The fixed, visible lower part of a robot's telescopic column stands on a foot and carries a guide collar at its top. Taking the foot's face as zero, the foot has a spigot of 75.7 mm, 2 mm high; the collar's shoulder sits at 356 mm, with a spigot of the same diameter reaching 8 mm down; four rods inside clamp the collar towards the foot. A 74 mm guide ring slides within, and a cap with an 83 mm hole must pass over the outside. A hand may push the raised tray sideways with 20 N at 708 mm. It is used indoors, in plain view, 100 a year.

Foot and collar both locate inside the tube, and the rods clamp it, so it needs no holes, threads or welds. That allows plain stock: 6063 tube of 80 × 2 mm, sawn to 356 mm and anodised black.

The 76 mm bore takes both spigots with 0.3 mm of play and leaves 1 mm round the guide ring. The 80 mm outside leaves the cap 1.5 mm all round.

Strength doesn't decide the wall. The push gives 20 × 0.708 = 14 N m at the foot, and with a second moment of 373,000 mm⁴ the stress is 14,160 × 40 / 373,000 = 1.5 MPa. What matters is that both ends are sawn square, since they set how upright the collar stands.

The part in CadQuery (millimetres):

```python
"""Outer column."""

import cadquery as cq

CHASSIS_Z = 63
CHASSIS_T = 4
DECK_T = 3
POST_L = 74
CHASSIS_TOP = CHASSIS_Z + CHASSIS_T
DECK_Z = CHASSIS_TOP + POST_L
DECK_TOP = DECK_Z + DECK_T
COLUMN_D, COLUMN_WALL, COLUMN_TOP = 80, 2, 508
FOOT_T = 8
COLUMN_Z = DECK_TOP + FOOT_T

COLUMN_L = COLUMN_TOP - COLUMN_Z
bore = COLUMN_D - 2 * COLUMN_WALL

result = cq.Workplane("XY").circle(COLUMN_D / 2).circle(bore / 2).extrude(COLUMN_L)
```
